- Job: prop the overhanging deck edge and side channel of a rail cart from its girder, near the wheels.
- Datum: outer face of the girder's web, underside of the deck.
- The girder's top flange sticks out 33 mm and is 20 thick, its top level with the datum. A corner plate, also 33 out, has its upper face 266 down.
- The side channel stands from 173 to 233 out and from 0 to 140 down, open toward the girder. Its web is 8 thick. Its flanges taper from 12.1 at the web to 6.9 at the toe.
- Long weld seams run along the corners between web, flange and corner plate.
- Load: 11 kN down, about 120 out, from a 24 t load that stands on 1 m2 between the axles, flush with the deck's edge.
- Painted, indoors. 480 a year.

A flat plate on edge reaches every surface named, so it is cut by laser from 10 mm S235 and fillet-welded. Strength hardly matters: 11 kN x 0.12 m on a root about 230 mm deep gives 15 MPa, against a yield of 235. The 10 mm is there to take a weld on both faces.

The foot stands on the corner plate and reaches 31 mm out, and the lower edge slopes out to the channel's toe. There the head enters the channel. It is 120 mm high at the toes and narrows to 112 mm at the web, which clears the tapered flanges by 2 to 3 mm. The upper edge steps round the girder's flange and meets the deck's underside between flange and channel.

Corners cut off by 8 mm clear the long seams at the girder's web and the fillets inside the channel.

The model, in FreeCAD:

```python
"""Small gusset."""

import math
import FreeCAD as App
import Part
from FreeCAD import Vector

WIDTH = 2200
HEIGHT = 625
DECK_T = 12
DECK_LIP = 5
UNDER = HEIGHT - DECK_T
SIDE = WIDTH / 2 - DECK_LIP
FASCIA_H, FASCIA_W, FASCIA_T = 140, 60, 8  # rolled channel GB/T 706 14b
FLANGE_ROOM = (10, 14)  # the ribs leave this for a flange, which is 6.9 at its toe and 12.1 at the web (UPN 140: 7.6 and 11.8)
FASCIA_Z = UNDER - FASCIA_H
AXLE_Z = 200
TRACK = 750
BOX_IN = 67
BOX_W = 78
BOX_FACE = 125
TONGUE_H = 5
GIRDER_W = 290
TOP_T = 20
FLANGE_T = 15
WEB_T = 12
RIB_T = 10
WEB_OFF = BOX_IN + BOX_W / 2  # each web stands over a row of bearing boxes
WEB_FACE = TRACK + WEB_OFF + WEB_T / 2
GIRDER_OUT = TRACK + GIRDER_W / 2
WEB_TOP = UNDER - TOP_T
TOP_PAD_T = 12
CORNER_Z = AXLE_Z + BOX_FACE - TONGUE_H + TOP_PAD_T
CORNER_TOP = CORNER_Z + FLANGE_T
RIB_SNIPE = 8
HUNG_OUTSIDE = Vector(-WEB_FACE, -UNDER, 0)  # puts the origin on the web's outer face, level with the deck's underside; x runs outward, y up


def broken(corners):
    """Corners (x, y) or (x, y, -chamfer), with each chamfer worked out."""
    points = []
    for k, corner in enumerate(corners):
        if len(corner) == 3:
            for other in (corners[k - 1], corners[(k + 1) % len(corners)]):
                share = -corner[2] / math.hypot(other[0] - corner[0], other[1] - corner[1])
                points.append((corner[0] + (other[0] - corner[0]) * share, corner[1] + (other[1] - corner[1]) * share))
        else:
            points.append(corner)
    return points


def outline(corners, origin):
    points = [origin + Vector(x, y, 0) for x, y in broken(corners)]
    return Part.Face(Part.makePolygon(points + points[:1]))


FASCIA_TOE, FASCIA_BACK = SIDE - FASCIA_W - 1, SIDE - FASCIA_T
RIB_HEAD = [(FASCIA_TOE, FASCIA_Z + FLANGE_ROOM[0]), (FASCIA_BACK, FASCIA_Z + FLANGE_ROOM[1], -RIB_SNIPE), (FASCIA_BACK, UNDER - FLANGE_ROOM[1], -RIB_SNIPE),
            (FASCIA_TOE, UNDER - FLANGE_ROOM[0]), (FASCIA_TOE, UNDER), (GIRDER_OUT, UNDER), (GIRDER_OUT, WEB_TOP), (WEB_FACE, WEB_TOP, -RIB_SNIPE)]
corners = [(WEB_FACE, CORNER_TOP, -RIB_SNIPE), (GIRDER_OUT - 2, CORNER_TOP), (FASCIA_TOE, FASCIA_Z), *RIB_HEAD]
thickness = RIB_T

profile = outline(corners, HUNG_OUTSIDE + Vector(0, 0, -thickness / 2))
result = profile.extrude(Vector(0, 0, thickness))
Part.show(result)
```
